A battery cable ends on a bolt, and its current has to go on to a fuse or a shunt on the next stud. This part joins the two; each pole has one.

Datum: the M10 bolt's axis.
- An M8 stud stands 25 above it. Both have flat steel collars in one plane, on which the part lies.
- The cable's gland lies below, with its axis 14 in front of that plane. The lug's barrel axis is 10 over the underside of its palm, and the two should line up.
- The channel round the bolt is 33 wide.
- The fuse's body begins 10.9 above the M8 stud's axis and reaches 3 behind the underside of its blades, which lie on the part.
- 240 A continuous, either way.
- The lug comes off and on again at service.
- 120,000 a year.

The thickness follows from the cable. The gland's axis is 14 in front of the collars and the lug takes 10 of that, so a 4 mm bar puts barrel and gland in line.

For 240 A I want about 2.5 A/mm², so the bar is 25 wide: 240 / (25 × 4) = 2.4. Over the 25 mm between the holes it loses only about a quarter of a watt. It leaves 4 mm on each side in the channel.

It is ETP copper, pierced and parted from flat bar of the finished width, so the long sides need no cutting. Then it is tumbled and tinned, which keeps the contact faces sound when lugs are refitted. The 11 mm hole stands 12.5 from its end, half the width, and the 9 mm hole 10 from the other, for 47.5 in all. That end stops 0.9 short of the fuse's body, so it can't be longer. The corners are R2.

The model, in FreeCAD:

```python
"""Terminal bar, 25 wide. The battery lug's hole, the origin, stands 12.5 from the lower end."""

import FreeCAD as App
import Part
from FreeCAD import Vector

CLEAR = {3: 3.4, 4: 4.5, 5: 5.5, 6: 6.6, 8: 9, 10: 11}
LUG_H = 84
FUSE_LOW_H = 109
BAR_W = 25
BAR_T = 4
BAR_END = 10

bar = Part.makeBox(BAR_W, BAR_W / 2 + FUSE_LOW_H - LUG_H + BAR_END, BAR_T, Vector(-BAR_W / 2, -BAR_W / 2, 0))
corners = [e for e in bar.Edges if e.BoundBox.ZLength > BAR_T / 2]
bar = bar.makeFillet(BAR_T / 2, corners)

lug_hole = Part.makeCylinder(CLEAR[10] / 2, BAR_T + 2, Vector(0, 0, -1))
fuse_hole = Part.makeCylinder(CLEAR[8] / 2, BAR_T + 2, Vector(0, FUSE_LOW_H - LUG_H, -1))
bar = bar.cut(lug_hole).cut(fuse_hole)

result = bar
Part.show(result)
```
